Supports a servo-driven pinion beside a toy vehicle's hull and guards it from the track; 100 a year. Datum: hull face and servo shaft; mm.
- Servo lugs lie on the hull: 32.4 × 12.2 × 2.5, centred 5.3 forward of the shaft, screw holes 28 apart. Its case, 22.8 long, stands 4 high, its gear tower 10.
- Pinion from 13.5 to 33.5 out. Inside it is a ring-shaped hollow, 23 to 27.7 across, to 28.5 out. Body radius 15.8; teeth at 20.5 to 29.5 out, tip radius 20.2.
- Tooth force up to 10.6 N, at 25 out.
- The front sprocket covers everything beyond 17.4 forward; its inner edge is 7 out and can float in by 0.8.
- Track runs above and below, pin line 29.6 from the shaft. Over the teeth their inner face lies 0.5 outside that line; nearer the hull, pins of radius 3.6 and, up to 12.6 out, eyes of radius 5.6 reach inside it. They sag up to 6; bumps push them further.
- Screw heads 1.8 high.

Left to itself, the servo's shaft would take the whole tooth force on a long lever. A spigot 27.2 mm across goes into the pinion's hollow instead and backs its rim right under the teeth, in grease, with 0.25 mm of play a side. With a 1.6 mm wall, 10.6 N gives well under 1 MPa in the tube.

The flange fits over the servo's case, which centres it, and is clamped by the servo's own two screws. The front screw lies behind the sprocket. There the ear is only 1.5 mm over the lug, so the head ends 5.8 mm out, 1.2 mm behind the sprocket's edge.

Above and below the pinion a skid covers 90° at 23.4 mm from the shaft. A track run pushed in by a bump slides on it and can't reach the teeth, which turn 0.6 mm inside.

It is PLA, printed on its flange: the spigot comes out round and the skids climb at 45°. Only the pocket over the servo needs support.

CAD program (build123d, mm):

```python
"""Pinion carrier. It lies over the servo's lugs, with the shaft on Z and z = 0 on the hull. Its greased spigot backs the pinion's rim against the tooth forces,
and a skid above and below keeps the track's free runs out of the pinion's teeth."""

from build123d import *

TRACK_X = 47  # middle of a track
PUSH_FIT = 0.2
LEAD_IN, SMALL_LEAD_IN = 0.5, 0.3
MODULE = 1.5
ADDENDUM, DEDENDUM = 0.95, 1.25  # in modules
PINION_TEETH, PINION_SHIFT = 24, 0.5
PINION_FACE_R = 15.8
PINION_HALF, PINION_TEETH_HALF = 8.5, 4.5
SPIGOT_R = 13.6
SPIGOT_BORE_R = 12
SPIGOT_PAST = 3  # beyond the middle of the teeth
CARRIER_T, CARRIER_EAR, CARRIER_END, CARRIER_FIT = 5.5, 1.5, 1.8, 0.15
TOWER_WINDOW = 16
SKID_R, SKID_ARC, SKID_T, SKID_GAP = 23.4, 90, 2.2, 0.6
HULL_HALF = 22
SERVO_L, SERVO_W = 22.8, 12.2
SERVO_ABOVE = 4
SERVO_TOWER = 10
LUG_SPAN, LUG_T, LUG_HOLES = 32.4, 2.5, 28
SERVO_OFFSET = (SERVO_L - SERVO_W) / 2
SPLINE_L = 4
HORN_H = 4.9
HORN_SOCKET = 3.4
HORN_X = HULL_HALF + SERVO_TOWER + SPLINE_L - HORN_SOCKET
HORN_POCKET = 2
PINION_X = HORN_X + HORN_H - HORN_POCKET
M2_CLEAR = 2.4
FROM_BELOW = (Align.CENTER, Align.CENTER, Align.MIN)


def outline(points):
    """A polygon of (x, y) or (x, y, corner radius)."""
    with BuildSketch(mode=Mode.PRIVATE) as sketch:
        with BuildLine():
            Polyline(*[p[:2] for p in points], close=True)
        make_face()
        for x, y, radius in (p for p in points if len(p) > 2 and p[2]):
            fillet(sketch.vertices().sort_by_distance((x, y, 0))[0], radius)
    face = sketch.face()
    return face if face.normal_at().Z > 0 else -face


def turned(points, arc=360):
    """A body of revolution about Z, from its half section of (radius, z)."""
    with BuildPart(mode=Mode.PRIVATE) as body:
        revolve(Plane.XZ * outline(points), Axis.Z, arc)
    return body.part


def gear_radii(teeth, shift=0):
    """Root and tip."""
    return MODULE * (teeth / 2 + shift - DEDENDUM), MODULE * (teeth / 2 + shift + ADDENDUM)


middle, face = TRACK_X - HULL_HALF, PINION_X - HULL_HALF
top, foot_r = middle + SPIGOT_PAST, PINION_FACE_R + SKID_GAP
tip_r = gear_radii(PINION_TEETH, PINION_SHIFT)[1] + SKID_GAP
back_r, teeth_from, teeth_to = foot_r + SKID_T, middle - PINION_TEETH_HALF, middle + PINION_TEETH_HALF
width = SERVO_W + 2 * CARRIER_FIT
with BuildPart() as carrier:
    # flange with an ear over the front lug
    with BuildSketch():
        Circle(SPIGOT_R)
        with Locations((SERVO_OFFSET, 0)):
            RectangleRounded(LUG_SPAN + 2 * CARRIER_END, width + 2 * CARRIER_END, 2 * CARRIER_END)
    extrude(amount=CARRIER_T)
    # spigot
    add(turned([(SPIGOT_BORE_R, 0), (SPIGOT_R, 0), (SPIGOT_R, top - LEAD_IN), (SPIGOT_R - LEAD_IN, top), (SPIGOT_BORE_R, top)]))
    # skids, which follow the pinion inside and the track's eyes and pins outside
    skid = turned([(SPIGOT_BORE_R, 0), (foot_r, 0), (foot_r, face - SKID_GAP - SKID_T), (back_r, face - SKID_GAP), (back_r, teeth_from - SKID_R + back_r),
                   (SKID_R, teeth_from), (SKID_R, teeth_to - LEAD_IN), (SKID_R - LEAD_IN, teeth_to), (tip_r, teeth_to), (tip_r, teeth_from - SMALL_LEAD_IN),
                   (foot_r, middle - PINION_HALF - SMALL_LEAD_IN), (foot_r, face - SKID_GAP), (SPIGOT_BORE_R, face - SKID_GAP)], SKID_ARC)
    with PolarLocations(0, 2, start_angle=90 - SKID_ARC / 2):
        add(skid)
    # the servo's case centres it; pocket for the lugs, window for the gear tower, screw holes
    with Locations((SERVO_OFFSET, 0)):
        Box(LUG_SPAN + 2 * PUSH_FIT, width, LUG_T, align=FROM_BELOW, mode=Mode.SUBTRACT)
        Box(SERVO_L + 2 * CARRIER_FIT, width, SERVO_ABOVE + PUSH_FIT, align=FROM_BELOW, mode=Mode.SUBTRACT)
        with BuildSketch():
            with Locations((SERVO_OFFSET, 0)):
                Rectangle(LUG_SPAN + 2 * (PUSH_FIT + SMALL_LEAD_IN), width + 2 * SMALL_LEAD_IN)
        extrude(amount=SMALL_LEAD_IN, taper=45, mode=Mode.SUBTRACT)
        with Locations((0, 0, CARRIER_T)), GridLocations(LUG_HOLES, 0, 2, 1):
            CounterBoreHole(M2_CLEAR / 2, M2_CLEAR, CARRIER_T - LUG_T - CARRIER_EAR)
    with Locations((-width / 2, 0)):
        Box(TOWER_WINDOW, width, CARRIER_T, align=(Align.MIN, Align.CENTER, Align.MIN), mode=Mode.SUBTRACT)
    # both counterbores open toward the case; the front one sinks its screw's head clear of the front sprocket
    with Locations((0, 0, LUG_T + CARRIER_EAR)):
        Box(LUG_HOLES / 2 - SERVO_OFFSET, 2 * M2_CLEAR, CARRIER_T, align=(Align.MAX, Align.CENTER, Align.MIN), mode=Mode.SUBTRACT)
        with Locations((SERVO_OFFSET + LUG_HOLES / 2, 0)):
            Box((LUG_HOLES - SERVO_L) / 2, 2 * M2_CLEAR, CARRIER_T, align=(Align.MAX, Align.CENTER, Align.MIN), mode=Mode.SUBTRACT)

result = carrier.part
```
